We need the strut that runs under the main bar of a child's arm support and keeps the elbow upright. The bar above it must match it in length.

Its two end pins are 154 mm apart; measure from the line through them. The metal eyes at the ends have tangs 5 mm high and 4 mm wide, centred 6.1 mm below the line and reaching from 7 to 51 mm from each pin, with cross holes of 2.5 mm at 35, 41 and 47 mm. A guard with skirts 10.4 mm apart comes down over the bar from above. Nothing limits the room below.

With the arm hanging, a push at the wrist squeezes the strut with 330 N along the line of the pins. With the arm level, a sideways push bends it with 1.9 N m. The yearly number is 30.

The squeeze decides this one, because the bar lies to one side of the force. A plain bar 9 mm square has its middle 6.1 mm off the line, and in ABS of about 2000 MPa stiffness it would buckle near 450 N. At 330 N the bow multiplies the bending to more than 60 MPa, where ABS bears 35.

So I add a rib 3.5 mm high on the free lower side, in the middle of the bar. The section becomes 12.5 mm deep and the stress falls to 18 MPa. The rib laps each tang by 17 mm at its full height, and then slopes away toward the end, where the tang stiffens the bar.

The bar stays 9 mm wide, which leaves 0.7 mm to each skirt. It is printed solid, lying flat with the rib upward, so that the layers run lengthwise. The sockets are 5.2 × 4.2 mm with flared mouths, and a jig drills the cross holes to keep the length equal to that of the bar above.

The model, in CadQuery:

```python
"""Lower bar, drawn upside down: the origin is on one end pin, and Z points down in use. The push at the cuff squeezes it with 330 N at the lowest lift. With its rib it is then bent with 18 MPa, and buckles at 1300 N."""

import math
import cadquery as cq

PLAY = 0.5  # between printed faces that move
FIT = 0.2  # between printed faces that locate
EYE_T = 4
DOWEL_D = 2.5
BAR_L, BAR, BAR_START = 154, 9, 7
TANG_W, SOCKET_LEAD = 5, 0.5  # inside the bar
ARM_TANG_RISE, ARM_TANG_LENGTH, ARM_TANG_PINS = 1.6, 44, (35, 41, 47)
GUARD_START = 33
GUARD_SLANT = 48
RIB_H = 3.5  # on the lower bar's back


def tang_socket(rise, length, pins):
    middle = rise + BAR / 2
    mouth = cq.Workplane("YZ", origin=(BAR_START, 0, middle))
    socket = mouth.rect(EYE_T + FIT, TANG_W + FIT).extrude(length + PLAY)
    lead = mouth.rect(EYE_T + FIT + 2 * SOCKET_LEAD, TANG_W + FIT + 2 * SOCKET_LEAD).extrude(
        SOCKET_LEAD + FIT, taper=45
    )
    dowels = (
        cq.Workplane("XZ")
        .pushPoints([(x, middle) for x in pins])
        .circle(DOWEL_D / 2)
        .extrude(BAR, both=True)
    )
    return socket.union(lead).union(dowels)


def bar_stock(end, rise):
    return (
        cq.Workplane(origin=(BAR_START, 0, rise))
        .box(end - BAR_START, BAR, BAR, centered=(False, True, False))
        .edges("|X")
        .chamfer(PLAY)
    )


BAR_BACK = ARM_TANG_RISE + BAR

rib_start = GUARD_START - RIB_H
rib_top_start = rib_start + (RIB_H + 1) / math.tan(math.radians(GUARD_SLANT))
rib = (
    cq.Workplane("XZ")
    .polyline(
        [
            (rib_start, BAR_BACK - 1),
            (BAR_L - rib_start, BAR_BACK - 1),
            (BAR_L - rib_top_start, BAR_BACK + RIB_H),
            (rib_top_start, BAR_BACK + RIB_H),
        ]
    )
    .close()
    .extrude(BAR / 2, both=True)
)

bar = bar_stock(BAR_L - BAR_START, ARM_TANG_RISE).union(rib)
bar = bar.faces(">Z").edges("|X").chamfer(PLAY)

socket = tang_socket(ARM_TANG_RISE, ARM_TANG_LENGTH, ARM_TANG_PINS)
bar = bar.cut(socket).cut(socket.rotate((BAR_L / 2, 0, 0), (BAR_L / 2, 0, 1), 180))

result = bar
```
